When the gate of a film unit opens, a guide roller swings out with it so that film can be threaded. Two flat arms, one at each end of the roller, carry it on the gate.

Origin: the roller's axis. x points to the gate's rear sheet, y away from its side sheet.

- Rear sheet: inner face at x = 109.
- Side sheet: inner face at y = -26 from x = 56 rearward; ahead of that it leans inward by 20 degrees and ends at x = 29.
- The roller's axle ends in an M6 thread and needs a flat seat.
- Film loads each arm with 70 N.
- A 12 mm inductive safety switch looks down on the upper arm at (97, 6), from 2 mm away. It must lose the arm within 3 degrees of opening. The gate's hinge is 302 mm from it, and it first moves toward +x.
- 400 a year.

The switch shapes this part more than the load does. Under it the arm has a short lobe that starts at x = 88, 3 mm ahead of the switch's rim. Once the gate has moved 15 mm, the lobe is clear of the whole face: 15 / 302 rad is 2.8 degrees. In front of the lobe the edge steps back, so no other steel comes under the switch.

From there the arm runs along the side sheet, follows its 20 degree lean and ends in a rounded head 24 mm wide about the roller's axis. A 6.6 mm hole there takes the M6 screw.

I cut it from 6 mm S235. Along the lean it stands 1 to 1.4 mm off the side sheet, so the weld holds it from x = 59 rearward. There it is 27 mm wide, and 70 N x 59 mm makes under 6 MPa. The arm is welded to both sheets, and the corner where they meet is cut off to clear their bend.

The lower arm has the same shape, though no switch looks at it. One drawing serves both.

The model, in CadQuery:

```python
"""Gate gusset. Here the roller's axis is at GUIDE_IDLER, (239, -180), not at the origin; x and y point as in the brief."""

import cadquery as cq

CLEAR = {3: 3.4, 4: 4.5, 5: 5.5, 6: 6.6, 8: 9, 10: 11, 12: 13.5}  # holes that screws pass
SHEET = 2  # covers
GUIDE_IDLER = (239, -180)
GATE_X = 350
GATE_LEFT = -208
GATE_EDGE = 268
GATE_CREASE = 295
GUSSET_T = 6
GATE_SENSOR = (336, -174)

(x, y), rear, side, r = GUIDE_IDLER, GATE_X - SHEET, GATE_LEFT + SHEET, 12
lobe_x, lobe_y = GATE_SENSOR[0] - 9, GATE_SENSOR[1] + 8
gusset = (
    cq.Workplane("XY")
    .moveTo(rear - 3, side)
    .lineTo(rear, side + 3)
    .lineTo(rear, lobe_y)
    .lineTo(lobe_x, lobe_y)
    .lineTo(lobe_x, y - 6)
    .lineTo(x + r, y + r)
    .lineTo(x, y + r)
    .threePointArc((x - r, y), (x, y - r))
    .lineTo(GATE_EDGE - 6, y - r)
    .lineTo(GATE_CREASE + 3, side)
    .close()
    .extrude(GUSSET_T)
    .edges("|Z")
    .filter(lambda e: abs(e.Center().x - lobe_x) < 0.1)
    .fillet(3)
)
gusset = gusset.cut(cq.Workplane("XY").moveTo(x, y).circle(CLEAR[6] / 2).extrude(GUSSET_T))

result = gusset
```
